An electric thruster's motor has to be held in the middle of its duct, under water, and its three 4.2 mm cores have to get out through the duct's top. From the shaft's axis and the motor base's front face, the base is 54 mm across, with a 23.9 mm spigot standing 2 mm ahead, two M3 threads at 18 mm to either side, and a 12 mm hole 18.5 mm above the axis where the cores come out. They leave the motor's potting 7 mm behind that front face, 17.5 mm above the axis. A 14 mm collar and the shaft's end turn inside the spigot's line, as far as 11.5 mm ahead. The duct's bore is 94 mm and its wall 7 mm, and the cores leave it 7 mm ahead of the base. Slots in the bore, 2.1 mm deep and open ahead, take the motor's holder. A 54 mm nose cone follows in front. The motor pushes with 57 N and twists with 0.95 N·m, and the cores shouldn't bend tighter than three diameters. We build 120 a year.

The loads are small: 0.95 / 0.049 = 19 N at the duct, shared by four struts. Blocking the water matters more, so the struts are thin and 14 mm long in the flow. Three are 6.5 mm thick, which leaves 2.1 mm on each side of a 2.3 mm pilot hole for a tapping screw through the duct. The fourth, on top, is 13 mm thick and carries the cores. All reach a radius of 49 mm, 2 mm into the duct's wall, so they also lock against twist.

The cores lie in a 9.5 mm channel with a round floor. Their middle bends at 14 mm and the two inner ones at 12.8 mm, just over three diameters. The channel is open toward the motor from end to end, so the ring slides on over cores that are already in place. Its outline starts 17.5 - 9.5 / 2 = 12.75 mm from the axis, which leaves a wall of 1.9 mm at its thinnest between the cores and the hub's bore. Started at 6.1 mm, it would break into the bore as far as 6.8 mm ahead of the base, and past the 2 mm spigot nothing would keep a slack core off the turning collar.

The hub is 54 mm across, with a 24.4 mm bore round spigot and collar, and two clearance holes let the nose cone's screws reach the base. PA12 is printed for the curved channel, and left unpainted, since it floods anyway.

The part in OpenSCAD (millimetres):

```openscad
// Strut ring. z runs aft along the shaft from the motor base's front face, and y is up. The channel for the phase cores is open aft from end to end, so that the ring slides on over them, and has a round floor and corner.

$fn = 96;

CLEAR = 3.4;  // for M3 screws
PILOT = 2.3;  // for ST2.9 tapping screws
HUB_D = 54;
STRUT_L = 14;
STRUT_R = 49;
NOSE_SCREW_R = 18;
LEAD_R = 17.5;  // where the phase cores leave the motor, above the shaft's axis
LEAD_WAY = 9.5;
LEAD_BEND = 14;
LEAD_ROUND = 4;
SIDES = [1, -1];
eps = 0.01;

STRUTS = [[0, 6.5], [90, 13], [180, 6.5], [270, 6.5]];  // angle, thickness; the phase cores rise in the thick one

floor = -(STRUT_L + LEAD_WAY) / 2;
bend = LEAD_BEND + LEAD_WAY / 2;

// A frame whose z points away from the shaft.
module radial(angle, r, z = -STRUT_L / 2) {
    rotate([0, 0, angle]) translate([r, 0, z]) rotate([0, 90, 0]) children();
}

// x points ahead. The thick strut is square behind, where its channel opens.
module strut_section(angle, thick) {
    hull()
        for (side = SIDES)
            translate([side * (STRUT_L - thick) / 2, 0]) circle(d = thick);
    if (angle == 90)
        translate([-STRUT_L / 2, -thick / 2]) square([STRUT_L / 2, thick]);
}

// A disc with a rounded rim, as wide as the channel.
module bend_disc() {
    rotate([0, 90, 0])
        rotate_extrude()
            hull() {
                translate([0, -LEAD_WAY / 2]) square([bend - LEAD_ROUND, LEAD_WAY]);
                for (side = SIDES)
                    translate([bend - LEAD_ROUND, side * (LEAD_WAY / 2 - LEAD_ROUND)])
                        circle(LEAD_ROUND);
            }
}

module channel() {
    hull()
        for (y = [LEAD_R - LEAD_WAY / 2 + bend, STRUT_R + bend])  // leaves a wall round the hub's bore
            translate([0, y, floor + bend]) bend_disc();
}

difference() {
    union() {
        translate([0, 0, -STRUT_L]) cylinder(d = HUB_D, h = STRUT_L);
        for (strut = STRUTS)
            radial(strut[0], 20)
                linear_extrude(STRUT_R - 20) strut_section(strut[0], strut[1]);
    }
    for (strut = STRUTS)
        if (strut[0] == 90)
            channel();
        else
            radial(strut[0], STRUT_R)
                translate([0, 0, -13]) cylinder(d = PILOT, h = 13 + eps);
    translate([0, 0, -STRUT_L - eps]) {
        cylinder(r = 12.2, h = STRUT_L + 2 * eps);
        for (side = SIDES)
            translate([side * NOSE_SCREW_R, 0, 0])
                cylinder(d = CLEAR, h = STRUT_L + 2 * eps);
    }
}
```
